Stray magnetic fields from brakes and neighbouring motors could upset the turn counter in a servo motor's encoder, so it needs a screen, earthed to the motor. The encoder stands on a round aluminium boss of 36.08 mm; measured forward from the ceiling of the plastic cover, the boss's end is at 16 mm and its foot at 21 mm. The encoder board is 35 mm across. A plug nose, 4.2 mm wide, comes in from the side at 9.7 mm. The ceiling has two 3 mm pegs, 10 mm apart, evenly about the axis on a line square to the nose, and the nearest cover wall is 19.4 mm from the axis. Temperatures reach about 117 C. Make it for 50,000 motors a year.

A screen for steady fields must be magnetic, so plastic or aluminium won't do. A closed cup leads the field round the encoder with no seam, and DC01 draws well. It is blanked, drawn in two strokes, pierced and zinc plated, from 0.8 mm sheet.

The inside is 36 mm, which clears the board by 0.5 mm a side and is 0.08 mm tighter than the boss. Pressed on, it earths itself without a wire. A plain rim would be too stiff for that fit across its tolerances, so four slits, 1.6 mm wide and 5 mm deep, let it spring.

At 20.5 mm high it laps the boss by 4.5 mm and stops 0.5 mm short of the foot, so it can't bottom before the cover closes. A 7.5 mm window on one side admits the plug's nose. Two 3.3 mm holes in the bottom fit over the cover's pegs, which keeps the window in line. The cup also fits them half a turn round, with its window away from the plug, so a pin through the plug's hole in the cover must enter the window before the bottom is bonded there.

The model, in build123d:

```python
"""Shield."""

import math
from build123d import *

END_Z = 105.5
SHIELD_D = 37.6
SHIELD_T = 0.8
SHIELD_H = 20.5
SHIELD_R = 2.5
SHIELD_WINDOW = 7.5
SHIELD_PEGS = 10
SHIELD_HOLE = 3.3
SHIELD_SLIT = (1.6, 5)  # four of them let the rim spring over the rear bracket's boss, which earths it
CUP_WALL = 2
SOCKET_Z = 93.8
UP = (Align.CENTER, Align.CENTER, Align.MIN)
POINT = 140


def tan(angle):
    return math.tan(math.radians(angle))


def deck(y, x=0, z=0):
    """A plane square to y, with its normal along +y, towards the plug."""
    return Plane((x, y, z), x_dir=(1, 0, 0), z_dir=(0, 1, 0))


def half_section(*points):
    """A half section through (radius, z) points, to be revolved about z."""
    with BuildSketch(Plane.XZ) as sketch:
        Polygon(*points, align=None)
    return sketch.sketch


def bore(points, z, way, d, depth, sink=0, pointed=False, point=POINT):
    """Holes from the face at z, towards +z, which is forward here (way 1), or rearward (-1), with a 90 degree countersink of diameter sink, if given."""
    mouth = [(sink / 2, 0), (d / 2, (sink - d) / 2)] if sink else [(d / 2, 0)]
    shape = [(0, 0), *mouth, (d / 2, depth), (0, depth + pointed * d / 2 / tan(point / 2))]
    with BuildPart() as tool:
        revolve(half_section(*[(r, way * h) for r, h in shape]), Axis.Z)
    with Locations(*[(x, y, z) for x, y in points]):
        add(tool.part, mode=Mode.SUBTRACT)


def shield_form(wall):
    """The solid that the shield's outside (wall 0) or inside encloses. Origin: the outside of its bottom."""
    with BuildPart() as part:
        with Locations((0, 0, wall)):
            Cylinder(SHIELD_D / 2 - wall, SHIELD_H - wall, align=UP)
        fillet(part.edges().filter_by(GeomType.CIRCLE).sort_by(Axis.Z)[0], SHIELD_R + SHIELD_T - wall)
    return part.part


with BuildPart() as part:
    add(shield_form(0))
    add(shield_form(SHIELD_T), mode=Mode.SUBTRACT)
    bore([(SHIELD_PEGS / 2, 0), (-SHIELD_PEGS / 2, 0)], 0, 1, SHIELD_HOLE, SHIELD_T)
    with Locations(deck(0, 0, END_Z - CUP_WALL - SOCKET_Z)):
        Cylinder(SHIELD_WINDOW / 2, SHIELD_D, align=UP, mode=Mode.SUBTRACT)
    for plane in (Plane.XZ, Plane.YZ):
        with BuildSketch(plane):
            with Locations((0, SHIELD_H)):
                SlotOverall(2 * SHIELD_SLIT[1], SHIELD_SLIT[0], rotation=90)
        extrude(amount=SHIELD_D, both=True, mode=Mode.SUBTRACT)

result = part.part
```
